- Engine body under the left wing, seen from ahead, of a garden wind spinner; it holds one propeller's axle.
- Datum: y aft, z up from the wing's top face.
- Wing: 0.8 mm sheet, about 1 mm with paint. Its leading edge is at y = −37, with a notch 1.4 mm wide back to y = −34. A 3.5 mm rivet hole lies at y = 2, 7.5 mm inboard of the notch's middle.
- Axle at z = −9, pointing forward: a stainless sleeve, 5 mm thick, from y = −63 to −54.5, then an M3 lock nut, 5.5 mm across flats and 4 mm long. The screw ends at y = −49.5.
- The propeller's rear face is at y = −61.6; stay 3 mm behind it.
- Thrust: 1 N aft in a gale. The axle must not swing sideways.
- Outdoors; 3,000 a year.

With a single rivet the body could turn under the wing, so I make the two sheets cross. The nacelle is an upright profile with a slot 1.4 mm high that slides over the leading edge while its own sheet enters the wing's notch. A finger runs 16.5 mm back over the wing. The rivet then only has to keep the joint closed.

It goes through a tab, 14 mm wide, folded flat against the wing's underside. Reliefs 1 mm wide beside the tab let it fold without tearing.

The front edge is at y = −58, 3.6 mm behind the propeller. A 5.1 mm gap in a 2.5 mm bar takes the sleeve, which is welded in, and a 7 × 12 mm window behind it admits the nut from the side.

The material is 0.8 mm galvanised steel, laser cut and folded, tumbled, and coated after welding.

The part in OpenSCAD (millimetres):

```openscad
// Left nacelle. x runs inboard from its outboard face; z = 0 is the wing's underside, 0.8 mm below the wing's top face.

$fn = 96;
ARC_STEPS = 24;  // segments in each rounded corner of an outline
eps = 0.01;

SHEET = 0.8;
BEND_R = 0.8;
RELIEF = 1;
RIVET_HOLE = 3.5;
NACELLE_Y = -58;
NACELLE_Z = -9;
NACELLE_WINDOW = 12;
FINGER_Y = -18;
SLOT = 1.4;
SLOT_Y = -34.5;
NACELLE = [
    [NACELLE_Y, 1, 2], [-52, 4.5, 8], [-42, 5, 1], [-41, 2.5, 0.5], [-34, 4, 20],
    [FINGER_Y, 4, 1], [FINGER_Y, SLOT - SHEET, 0.5],
    [SLOT_Y, SLOT - SHEET, 0], [SLOT_Y, -SHEET, 0], [20, -SHEET, 1],
    [10, -8, 20], [-9, -17, 30], [-39, -15.5, 1],
    [-41, -18.5, 2], [NACELLE_Y, -18.5, 3]
];  // the whole outline: y, z from the wing's top face, corner radius
// the flange under the wing
TAB_Y = 2;
TAB_W = 14;
TAB_L = 13.5;
TAB_HOLE_AT = 7.5;
SEAT_BAR = 2.5;
WINDOW_L = 7;
WELD_GAP = 0.1;
SLEEVE_D = 5;
SETBACK = BEND_R + SHEET;  // from the sharp outer corner of a square bend to the start of its radius

function unit(v) = v / norm(v);
function xy(c) = [c[0], c[1]];

// The points of one corner, rounded to radius r, on the way from point a by p to b.
function corner(a, p, b, r) =
    r == 0 ? [p] :
    let (
        u = unit(a - p),
        v = unit(b - p),
        angle = acos(u * v),
        centre = p + unit(u + v) * r / sin(angle / 2),
        start = p + u * r / tan(angle / 2) - centre,
        from = atan2(start[1], start[0]),
        sweep = sign(cross(-u, v)) * (180 - angle)
    )
    [for (i = [0 : ARC_STEPS])
        let (t = from + sweep * i / ARC_STEPS)
        centre + r * [cos(t), sin(t)]];

// A face with rounded corners.
module outline(corners) {
    n = len(corners);
    polygon([for (i = [0 : n - 1])
        each corner(xy(corners[(i + n - 1) % n]), xy(corners[i]),
                    xy(corners[(i + 1) % n]), corners[i][2])]);
}

// The window for the axle's nut, and the gap for the sleeve in the bar ahead of it.
module axle_seat(y, z, height) {
    translate([y + SEAT_BAR + WINDOW_L / 2, z])
        offset(r = 1.5)
            square([WINDOW_L - 2 * 1.5, height - 2 * 1.5], center = true);
    translate([y, z])
        square([2 * SEAT_BAR + 2, SLEEVE_D + WELD_GAP], center = true);
}

// The upright face; the flange's corner lies one sheet under the wing's top.
module nacelle_side() {
    rotate([90, 0, 90])
        linear_extrude(SHEET)
            difference() {
                translate([0, SHEET]) outline(NACELLE);
                axle_seat(NACELLE_Y, NACELLE_Z + SHEET, NACELLE_WINDOW);
                // bend gap
                translate([TAB_Y, 0])
                    square([TAB_W + RELIEF, 2 * SETBACK], center = true);
                // reliefs
                for (side = [-1, 1])
                    translate([TAB_Y + side * (TAB_W + RELIEF) / 2, 0])
                        hull()
                            for (end = [-1, 1])
                                translate([0, end * (SETBACK + RELIEF / 2)])
                                    circle(d = RELIEF);
            }
}

// Section of the bend about its centre, with a short lap into the sheet at each end.
module bend_section() {
    intersection() {
        difference() {
            circle(SETBACK);
            circle(BEND_R);
        }
        translate([-SETBACK, 0]) square(SETBACK);
    }
    translate([-SETBACK, -eps]) square([SHEET, eps]);
    translate([0, BEND_R]) square([eps, SHEET]);
}

// The flange, with its bend down to the upright face.
module nacelle_tab() {
    front = TAB_Y - TAB_W / 2;
    back = TAB_Y + TAB_W / 2;
    translate([0, 0, -SHEET])
        linear_extrude(SHEET)
            difference() {
                outline([[SETBACK, front, 0], [TAB_L, front, 3], [TAB_L, back, 3], [SETBACK, back, 0]]);
                translate([TAB_HOLE_AT + SHEET / 2, TAB_Y]) circle(d = RIVET_HOLE);
            }
    translate([SETBACK, TAB_Y, -SETBACK])
        rotate([90, 0, 0])
            linear_extrude(TAB_W, center = true)
                bend_section();
}

union() {
    nacelle_side();
    nacelle_tab();
}
```
